In a robot joint, eight M4 screws clamp the thin cup of a strain wave gear to its output shaft. Something must spread their heads' pressure over the cup's boss.

- Boss: 40 outside, 5.35 thick, eight 4.5 mm holes on a 30 mm circle. Outside 40 mm the cup's floor flexes with every turn and must not be touched.
- The shaft's 20 mm spigot stands 3.15 mm above the boss.
- Screws are 14 mm long; at least 6 mm must reach the shaft's threads, which are 8 mm deep.
- The joint passes 95 Nm by friction.
- It runs in grease, in a closed housing.
- Number needed: 240 a year.

Friction on the 30 mm circle must carry 95 / 0.015 = 6.3 kN, so the screws are set tight and their heads need a hard, even seat. Eight loose washers could each drop into the gear during assembly. One ring cannot, and it joins the heads' pressure into one band.

I laser-cut it from 2 mm stainless 304 and deburr it; a burr would lift the ring or end up in the grease. With 2 mm under the heads, 14 − 2 − 5.35 = 6.65 mm of screw reaches the shaft.

The outside is 40 mm, the full boss and no more, to leave the flexing floor free. The bore is 20.4, so it passes the spigot without centring on it. The holes are 4.5 mm like the boss's, which leaves at least 2.5 mm of metal on either side.

The model, in build123d:

```python
"""Flexspline washer."""

import math
from build123d import *

CLEAR = {3: 3.4, 4: 4.5, 5: 5.5, 6: 6.6, 8: 9, 10: 10.5}
FLEX_BORE = 20
FLEX_SCREW_R = 15
FLEX_SCREWS = 8
UP = (0, 0, 1)
STANDING = (Align.CENTER, Align.CENTER, Align.MIN)


def polar(radius, angles):
    """Points on a circle: at the given angles, or so many evenly spaced."""
    angles = [360 * k / angles for k in range(angles)] if isinstance(angles, int) else angles
    return [(radius * math.cos(math.radians(a)), radius * math.sin(math.radians(a))) for a in angles]


def level(points, z):
    return [(x, y, z) for x, y in points]


def drill(d, depth, way, points, sink=0):
    """Holes from the points along a direction, with a 90 degree countersink of that diameter."""
    with Locations(*[Plane(origin=p, z_dir=way) for p in points]):
        Cylinder(d / 2, depth, align=STANDING, mode=Mode.SUBTRACT)
        if sink:
            Cone(sink / 2, d / 2, (sink - d) / 2, align=STANDING, mode=Mode.SUBTRACT)


def ring(outside, inside, plane=Plane.XY):
    with BuildSketch(plane) as sketch:
        Circle(outside / 2)
        Circle(inside / 2, mode=Mode.SUBTRACT)
    return sketch.sketch


with BuildPart() as washer:
    extrude(ring(40, FLEX_BORE + 0.4), amount=2)
    drill(CLEAR[4], 2, UP, level(polar(FLEX_SCREW_R, FLEX_SCREWS), 0))

result = washer.part
```
